This post carries the front end of a levelling frame on a small scanning robot. The frame rolls about a horizontal axis, 30 degrees each way.

Datum: the point where the roll axis meets the post's rear face; y forward, z up.
- The frame turns 0.3 mm behind that face.
- A fixed metal collar, 10.5 mm across, enters the post by 3 mm on the axis. An M5 screw comes through it from behind and must pull it home, and be removable.
- The mast's base lies at z = -81.5. It is 42 mm wide and ends at y = 20. M3 screws come up through it at x = ±12, y = 7 and 15.5.

A 50 N knock on the turntable reaches this post as 25 N along y and 42 N up or down, both at the axis. Indoor use, 50 a year.

The knock bends the post along its height, so the layers should run that way. It is printed in PETG with its rear face on the bed.

A 3 mm plate with a 6 mm rib, 12 mm deep overall, is lighter than a solid post. It widens from 24 mm at the pivot to 36 mm below, round a 24 mm window with a rim of full depth. The worst section is just under that rim: 25 N x 54 mm on 205 mm³ gives 7 MPa.

The foot stands out across the layers, which is its weak direction. It is 20 mm deep and 3 mm thick, and the rib runs out to its toe as a gusset. It has four 3.4 mm holes.

At the axis, a 24 mm boss has a seat with six narrow lands that centre the collar. Behind it a 6 mm hole takes a brass M5 insert, because a thread in plastic would not last repeated removal.

CAD program (build123d, mm):

```python
"""Front pedestal. The origin is the gimbal's centre, on the roll axis and 46.3 mm behind the post's rear face."""

import math
from build123d import *

GAP = 0.3  # between faces that turn past each other
LANDS = 6
LEAD = 0.5  # lead-in chamfer
CLEAR = {2: 2.4, 2.5: 2.9, 3: 3.4, 4: 4.5, 6: 6.6}  # clearance holes
INSERT = {4: (5, 8), 5: (6, 6)}  # brass heat-set inserts: hole, length
COARSE, PINION_TEETH, SECTOR_TEETH = 1.5, 12, 36
LEVEL_CENTRES = COARSE * (PINION_TEETH + SECTOR_TEETH) / 2
DECK_T = 6
DECK_Z = 40
DECK_TOP = DECK_Z + DECK_T
RING_T = 6
BEAM_T = 9.5
BEAM_Z = DECK_TOP + RING_T
FOOT_Z = BEAM_Z + BEAM_T
GIMBAL_Z = 143
WEB, LIMB, BOSS_D, RIB = 3, 12, 24, 6  # plate thickness, depth over ribs, pivot boss, rib width
PEDESTAL_W, WINDOW_D, FOOT_SCREW_X = 36, 24, 12
BAR_Y = 34  # inner face of the front and rear bars
PEDESTAL_Y = BAR_Y + LIMB + GAP
FOOT_L = 20
FOOT_ROWS = (7, 15.5)
NOSE_D = 10.5
COLLAR_SEAT = 3
UP = (Align.CENTER, Align.CENTER, Align.MIN)
CUT = Mode.SUBTRACT
SIDES = (1, -1)  # right, left
CENTRE = [(0, 0)]


def both(half):
    return -half, half


def corners(u, v):
    return [(a * u, b * v) for a in SIDES for b in SIDES]


def along(axis, spots, span):
    """Places at the start of span, pointing to its end. Spots are (y, z) for "x", (x, z) for "y" and (x, y) for "z"."""
    start, way = span[0], math.copysign(1, span[1] - span[0])
    point = {"x": lambda u, v, w: (w, u, v), "y": lambda u, v, w: (u, w, v), "z": lambda u, v, w: (u, v, w)}[axis]
    return [Location(Plane(point(u, v, start), x_dir=point(1, 0, 0), z_dir=point(0, 0, way))) for u, v in spots]


def block(xs, ys, zs, mode=Mode.ADD):
    with Locations((sum(xs) / 2, sum(ys) / 2, sum(zs) / 2)):
        Box(abs(xs[1] - xs[0]), abs(ys[1] - ys[0]), abs(zs[1] - zs[0]), mode=mode)


def boss(axis, spots, d, span, mode=Mode.ADD):
    with Locations(*along(axis, spots, span)):
        Cylinder(d / 2, abs(span[1] - span[0]), align=UP, mode=mode)


def hole(axis, spots, d, span, lead=0):
    """A hole from its mouth to its floor, with a lead-in chamfer at the mouth."""
    boss(axis, spots, d, span, CUT)
    if lead:
        with Locations(*along(axis, spots, span)):
            Cone(d / 2 + lead, d / 2, lead, align=UP, mode=CUT)


def outline(points, mode=Mode.ADD):
    """A polygon in the current sketch, counter-clockwise whichever way the points run."""
    area = sum(a[0] * b[1] - b[0] * a[1] for a, b in zip(points, [*points[1:], points[0]]))
    Polygon(*(points if area > 0 else points[::-1]), align=None, mode=mode)


def rectangle(us, vs, mode=Mode.ADD):
    with Locations((sum(us) / 2, sum(vs) / 2)):
        Rectangle(abs(us[1] - us[0]), abs(vs[1] - vs[0]), mode=mode)


def fluted_seat(axis, spot, d, span, lead=LEAD):
    """A bore of six narrow lands that centre a ring or pin; the flutes between them take what is crushed, or the glue."""
    place = along(axis, [spot], span)[0]
    with BuildSketch(Plane(place), mode=Mode.PRIVATE) as section:
        Circle(d / 2)
        with PolarLocations(0.185 * d, LANDS):
            Circle(d / 3)
    extrude(section.sketch, abs(span[1] - span[0]), mode=CUT)
    with Locations(place):
        Cone(d / 2 + lead, d / 2 - lead, 2 * lead, align=UP, mode=CUT)


def insert_hole(axis, spots, size, face, way):
    hole(axis, spots, INSERT[size][0], (face, face + way * (INSERT[size][1] + 1)))


FOOT_SPOTS = [spot for row in FOOT_ROWS for spot in corners(FOOT_SCREW_X, PEDESTAL_Y + row)]


def pedestal(way):
    """The front (1) or rear (-1) pedestal, about the gimbal's centre."""
    face, foot, window = way * PEDESTAL_Y, FOOT_Z - GIMBAL_Z, (0, -LEVEL_CENTRES)
    with BuildPart(mode=Mode.PRIVATE) as post:
        for depth, low, high in ((WEB, PEDESTAL_W, BOSS_D), (LIMB, RIB, RIB)):  # the plate, then its ribs
            with BuildSketch(Plane.XZ.offset(-face)):
                Circle(BOSS_D / 2)
                rectangle(both(high / 2), (-LEVEL_CENTRES, 0))
                rectangle(both(low / 2), (foot, -LEVEL_CENTRES))
                with Locations(window):
                    Circle(PEDESTAL_W / 2)
                    Circle(WINDOW_D / 2, mode=CUT)
            extrude(amount=-way * depth)
        toe = face + way * FOOT_L
        block(both(PEDESTAL_W / 2), (face, toe), (foot, foot + WEB))
        with BuildSketch(Plane.YZ):  # the rib runs out to the toe as a gusset
            outline([(face + way * LIMB, foot + WEB), (toe, foot + WEB), (face + way * LIMB, -LEVEL_CENTRES - PEDESTAL_W / 2 + LEAD)])
        extrude(amount=RIB / 2, both=True)
        hole("z", [spot for spot in FOOT_SPOTS if spot[1] * way > 0], CLEAR[3], (foot, foot + WEB))
    return post.part


def trunnion_seat(way):
    """The roll trunnion's collar sits here, on an insert for its screw. The floor prints as a bridge."""
    face, floor = way * PEDESTAL_Y, way * (PEDESTAL_Y + COLLAR_SEAT)
    fluted_seat("y", (0, 0), NOSE_D, (face, floor), 0.3)
    block(both(INSERT[5][0] / 2), (floor, floor + way * 0.25), both(NOSE_D / 2 - 1), CUT)
    insert_hole("y", CENTRE, 5, floor, way)


with BuildPart() as post:
    add(pedestal(1))
    trunnion_seat(1)

result = post.part
```
